100 a year. This deck carries a robot's electronics, about 2 kg, round a central column. Datum: robot's axis at the deck's underside; x left, y rearward.

- Posts, M5: (±156, ±156).
- The column's foot, 200 × 150 about (0, 5), is lowered through it.
- A battery strap lies 8.5 below.
- The moving shell leaves radius 250 free, but for the depth camera in its front and the camera's frame, which come in to y −238 when the shell is pushed.
- Rear hatch: its inner face is at y 223.5, M4 at x ±80, 33 and 69 up.
- Units, M4 from above: computer 152 × 90 about (0, −150). Pairs along y: converter 88 (−160, −62), contactor 58 (−165, 52), resistor 64 (−124, 37), cell box 56 (150, 106). Pairs along x: fuse block 90 (−72, 126), charge fuse 44 (0, 178), amplifier 78 (64, 128).
- Controller board: M3, 90 × 130 about (162, 0), 10 up.

A light load spread over a wide area suits one sheet: 5052-H32, 3 mm thick, laser-cut and bent. This grade takes the bends at an inside radius of 3 mm.

The disc is 470 mm across, which puts sheet under every unit and stays 15 mm inside the room that the shell leaves. In front, 3 mm are left to the depth camera when the shell is pushed right in, so the disc can't grow there. Its middle is cut out to 204 by 154 mm, so the column's foot passes with 2 mm all round.

Nobody can hold a nut under the deck once it is in place. So the 18 unit holes take clinch nuts, and the board stands on four pressed-in standoffs. The nuts stand 2 mm below the sheet, clear of the strap.

At the rear the disc is cut straight, and two ears 26 mm wide are folded up from it to meet the hatch. They carry clinch nuts too, so the hatch is screwed on from outside.

The part in CadQuery (millimetres):

```python
"""Deck. Carries the electrics round the column; the hatch is screwed to its two rear ears."""

import cadquery as cq

SIDES = (1, -1)  # left, right
CLEAR = {3: 3.4, 4: 4.5, 5: 5.5, 6: 6.6, 8: 9}  # clearance holes for screws
FAR = 800  # length of a cut that goes through everything
HATCH_Z, HATCH_T = 331, 2.5
HATCH_FLOOR = 226
HATCH_SCREWS = (160, 36)
FOOT = (200, 150)
FOOT_Y = 5
DECK_Z = 280
DECK_D = 470
DECK_T = 3
DECK_POSTS = (312, 312)
DECK_EAR = 26
COMPUTER_AT = (0, -150)
COMPUTER_HOLES = (152, 90)
CONVERTER_AT = (-160, -62)
CONVERTER_HOLES = (0, 88)
FUSE_BLOCK_AT = (-72, 126)
FUSE_BLOCK_HOLES = (90, 0)
CONTACTOR_AT = (-165, 52)
CONTACTOR_HOLES = (0, 58)
RESISTOR_AT = (-124, 37)
RESISTOR_HOLES = (0, 64)
CHARGE_FUSE_AT = (0, 178)
CHARGE_FUSE_HOLES = (44, 0)
AMPLIFIER_AT = (64, 128)
AMPLIFIER_HOLES = (78, 0)
CELL_BOX_AT = (150, 106)
CELL_BOX_HOLES = (0, 56)
BOARD_AT = (162, 0)
BOARD_HOLES = (90, 130)
CLINCH = {3: (4.2, 6.3, 1.5), 4: (5.4, 7.9, 2)}  # shank, body and height of a clinch nut


def grid(width, depth, at=(0, 0)):
    """The corners of a hole pattern; a size of 0 gives a pair."""
    return [(at[0] + x, at[1] + y) for x in sorted({width / 2, -width / 2}, reverse=True) for y in sorted({depth / 2, -depth / 2})]


DECK_SCREWS = [*grid(*COMPUTER_HOLES, COMPUTER_AT), *grid(*CONVERTER_HOLES, CONVERTER_AT), *grid(*FUSE_BLOCK_HOLES, FUSE_BLOCK_AT), *grid(*CONTACTOR_HOLES, CONTACTOR_AT),
               *grid(*RESISTOR_HOLES, RESISTOR_AT), *grid(*CHARGE_FUSE_HOLES, CHARGE_FUSE_AT), *grid(*AMPLIFIER_HOLES, AMPLIFIER_AT), *grid(*CELL_BOX_HOLES, CELL_BOX_AT)]


def bore(points, diameter, plane="XY"):
    """Cutters for holes right through the part, square to the plane."""
    return cq.Workplane(plane).pushPoints(points).circle(diameter / 2).extrude(FAR, both=True)


y, ear = HATCH_FLOOR - HATCH_T - DECK_T / 2, HATCH_Z - DECK_Z + HATCH_SCREWS[1] / 2 + 10

rear = cq.Workplane("XY").box(FAR, FAR, FAR, centered=(True, False, True)).translate((0, y - 5 * DECK_T, 0))
window = (
    cq.Workplane("XY")
    .center(0, FOOT_Y)
    .rect(FOOT[0] + 4, FOOT[1] + 4)
    .extrude(DECK_T)
    .edges("|Z")
    .fillet(10)
)
deck = cq.Workplane("XY").circle(DECK_D / 2).extrude(DECK_T).cut(rear).cut(window)

# the inside radius of the bend is one thickness
for s in SIDES:
    deck = deck.union(
        cq.Workplane("YZ", origin=(s * HATCH_SCREWS[0] / 2, 0, 0))
        .moveTo(y - 12 * DECK_T, 0)
        .lineTo(y - 1.5 * DECK_T, 0)
        .tangentArcPoint((y + DECK_T / 2, 2 * DECK_T), relative=False)
        .lineTo(y + DECK_T / 2, ear)
        .lineTo(y - DECK_T / 2, ear)
        .lineTo(y - DECK_T / 2, 2 * DECK_T)
        .tangentArcPoint((y - 1.5 * DECK_T, DECK_T), relative=False)
        .lineTo(y - 12 * DECK_T, DECK_T)
        .close()
        .extrude(DECK_EAR / 2, both=True)
    )

deck = (
    deck.cut(bore(grid(*DECK_POSTS), CLEAR[5]))
    .cut(bore(DECK_SCREWS, CLINCH[4][0]))
    .cut(bore(grid(*BOARD_HOLES, BOARD_AT), CLINCH[3][0]))
    .cut(bore(grid(*HATCH_SCREWS, (0, HATCH_Z - DECK_Z)), CLINCH[4][0], "XZ"))
)

result = deck
```
